Two hidden hinges carry the door of a steel gas box. Design the box-side half, which holds an upright 8 x 20 mm pin standing 12 mm above its top face. The door's flanged bush, 10 mm long, turns on that.

From the pin's axis, seen from above with the door's front toward you: the box's side wall is 10 mm right. Its front flange lies 17 to 20 mm behind and ends 17 mm left; their inside bend radius is 3 mm.

The shut door wraps round the pin. Its inner faces are 10 mm right, 25 mm in front and, on a 45° bevel, 11.9 mm away. Its 3 mm lip lies 10 to 13 mm behind and ends 9 mm left. The door turns 90°.

A valve panel passes 40 mm left of the axis. An M4 screw for a cable clip goes 28 mm left, 30 mm behind. Worst pin load: 800 N sideways. Indoors; 400 a year.

The pin sits inside the door, so its support must come from behind the box's flange, pass through the opening and reach round the door's lip. That makes a swan neck. I cut it flat from 8 mm S235 plate by laser, weld it behind the flange and powder-coat it.

The neck is 14 mm wide and runs from 22 to 36 mm left of the pin. That clears the flange's edge by 5 mm and the passing panel by 4 mm. Round the pin the outline keeps at least 1.3 mm from the shut door. At 90° the lip has swung to 2 mm from the arm.

The weakest section is the 12 mm wide bridge in front of the lip: 800 N x 28 mm / 192 mm³ = 117 MPa. The bush sits above the plate and adds some twist, so the arm needs a load test.

The pin's hole is reamed 0.02 mm under size for a press fit. A 4 mm corner radius clears the box's bend, and an M4 thread takes the clip.

The model, in OpenSCAD:

```openscad
// Hinge arm. A swan neck: welded behind the shell's flange, it reaches round the door's lip.

$fn = 96;

WIDE = 600;
T = 3;
HINGE_X = WIDE / 2 - 13;
HINGE_Y = -17;
HINGE_BORE = 8;  // shaft diameter
ARM_T = 8;
PIN = HINGE_BORE;
ARM_NECK = -11;
ARM_CLIP = [-28, 30];
eps = 0.01;

wall = WIDE / 2 - T - HINGE_X;
flange = T - HINGE_Y;

// Arc points that round the outer corner p between a and b, counterclockwise
function fillet(a, p, b, r, steps = $fn / 4) =
    let (
        u = (a - p) / norm(a - p),
        v = (b - p) / norm(b - p),
        half = acos(u * v) / 2,
        centre = p + (u + v) / norm(u + v) * r / sin(half),
        from = p + u * r / tan(half) - centre,
        start = atan2(from.y, from.x),
        sweep = 180 - 2 * half
    )
    [for (i = [0 : steps])
        let (angle = start + sweep * i / steps)
        centre + r * [cos(angle), sin(angle)]];

module outline() {
    difference() {
        union() {
            polygon(concat(
                [[-PIN, 0], [-PIN, ARM_NECK], [-22, ARM_NECK], [-22, flange]],
                fillet([-22, flange], [wall, flange], [wall, 40], T + 1),
                [[wall, 40]],
                fillet([wall, 40], [-36, 40], [-36, -23], T + 1),
                fillet([-36, 40], [-36, -23], [-8, -23], T + 1),
                fillet([-36, -23], [-8, -23], [5, -9], T + 1),
                [[5, -9], [PIN, 0]]
            ));
            circle(PIN);
        }
        circle(PIN / 2);
        translate(ARM_CLIP) circle(4 / 2);
    }
}

module arm() {
    linear_extrude(ARM_T) outline();
}

arm();
```
